A torsion spring that opens a tool's handles needs a core to sit on. It lies between the two walls of a channel-shaped lever, 12.6 mm apart, and an M3 screw runs through both walls and the core. The coil is 10.4 mm long, wound from 1.8 mm wire with an 8.4 mm bore. Its rear leg presses on the edge of a steel blade whose rear face lies 0.2 mm from the rear wall; the leg's centre must stay at least 2 mm inside that face. The core turns with the lever, in grease and some dust. The yearly need is 8,000.

The core does two jobs: it keeps the coil round the screw, and it props the lever's walls apart so that the screw can be tightened. A sleeve 12.56 mm long does both. It drops in with 0.04 mm to spare, and the walls close on it.

The body is 7.8 mm across, 0.3 mm clear of the coil at each side. At the rear end is a collar, 10.5 mm across and 1.6 mm thick. With the coil resting on it, the leg's centre lies 1.6 + 0.9 = 2.5 mm from the wall, so 2.3 mm inside the blade's face. Without the collar the coil could slide back until the leg was only 0.7 mm inside, and it might slip off.

The loads are light, so free-cutting steel will do, turned from bar in one clamping and blackened. The bore is 3.4 mm for the M3 screw.

CAD program (FreeCAD, mm):

```python
"""Spring guide."""

import FreeCAD as App
import Part
from FreeCAD import Vector

BLADE_T = 7
PAWL_T = 5
SHEET = 2
PLAY = 0.1
LOOSE = 0.2
FIT = 0.04
ROOM = PAWL_T + 2 * PLAY  # for a pawl and its play, beside the blade
WIDE = BLADE_T + ROOM + 2 * (LOOSE + SHEET)
GUIDE_D = 7.8
GUIDE_L = WIDE - 2 * SHEET - FIT
M3_CLEAR = 3.4
COLLAR_D, COLLAR_T = 10.5, 1.6  # keeps the coil's leg well on the blade's edge

collar = Part.makeCylinder(COLLAR_D / 2, COLLAR_T)

guide = Part.makeCylinder(GUIDE_D / 2, GUIDE_L).fuse(collar)
hole = Part.makeCylinder(M3_CLEAR / 2, GUIDE_L + 2, Vector(0, 0, -1))
guide = guide.cut(hole).removeSplitter()

result = guide
Part.show(result)
```
